Eighteen outlets lead slurry by gravity from a turning plastic trough into silicone hoses of 10 bore and 14 outside. The trough's floor is 8 thick, and each outlet has a 12.2 hole, countersunk at 90° to 16 on the wet side; a thin M12 × 1 nut, 6 high, holds the fitting from below. The trough must run dry, and the hoses must stay on without clamps yet pull off by hand for cleaning. At most 4 litres a minute of alumina in water are shared among them. That makes 1,080 fittings a year.

Anything that stands above the floor would leave a puddle of grit, so the fitting has a countersunk head, 15 across, whose top lies level with the floor. The nut draws its cone tight into the countersink, and that makes the seal.

Below the M12 × 1 thread comes a tail 32 long for the hose. It is 10.8 in diameter, which stretches the 10 bore by 8 %, and three waists of 9.6 give the edges that grip. The tip starts at 9 to lead the hose on. At 10.8 the tail still passes through the nut, so this can be put on from below.

The bore of 6.5 carries 0.22 litres a minute at about 0.1 m/s. Every feature is round and on one axis, so the part is turned, threaded and drilled from 304 bar, parted off and faced.

CAD program (FreeCAD, mm):

```python
"""Trough tail. A nut draws its countersunk head tight into the trough's floor, so that the trough runs dry."""

import FreeCAD as App
import Part
from FreeCAD import Vector

RELIEF_W = 3
TROUGH_FLOOR = 8
OUTLET_THREAD = 12
OUTLET_HEAD = 16
TUBE_BORE = 10
TAIL_HEX = 6
TAIL_L = 32
TAIL_D, TAIL_BORE, TAIL_WAIST, TAIL_BARBS = TUBE_BORE + 0.8, 6.5, 9.6, (6, 13, 20)  # barbs from the tip; the trough's nut passes over them


def section(*points):
    """Half the section of a round piece, through (diameter, z)."""
    corners = [Vector(d / 2, 0, z) for d, z in points]
    return Part.Face(Part.makePolygon(corners + corners[:1]))


def barbs(tip, way):
    """The outside of a hose tail as (diameter, z), from its tip up or down."""
    waists = [p for z in TAIL_BARBS for p in ((TAIL_D, z), (TAIL_WAIST, z), (TAIL_WAIST, z + RELIEF_W), (TAIL_D, z + RELIEF_W))]
    return [(d, tip + way * z) for d, z in ((TUBE_BORE - 1, 0), (TAIL_D, 4), *waists, (TAIL_D, TAIL_L))]


neck, end = TROUGH_FLOOR - (OUTLET_HEAD - OUTLET_THREAD) / 2, -TAIL_HEX - TAIL_L
profile = section((TAIL_BORE, end), *barbs(end, 1), (OUTLET_THREAD, 0.6 - TAIL_HEX), (OUTLET_THREAD, neck),
                  (OUTLET_HEAD - 1, TROUGH_FLOOR - 0.5), (OUTLET_HEAD - 1, TROUGH_FLOOR), (TAIL_BORE, TROUGH_FLOOR))

result = profile.revolve(Vector(0, 0, 0), Vector(0, 0, 1), 360)
Part.show(result)
```
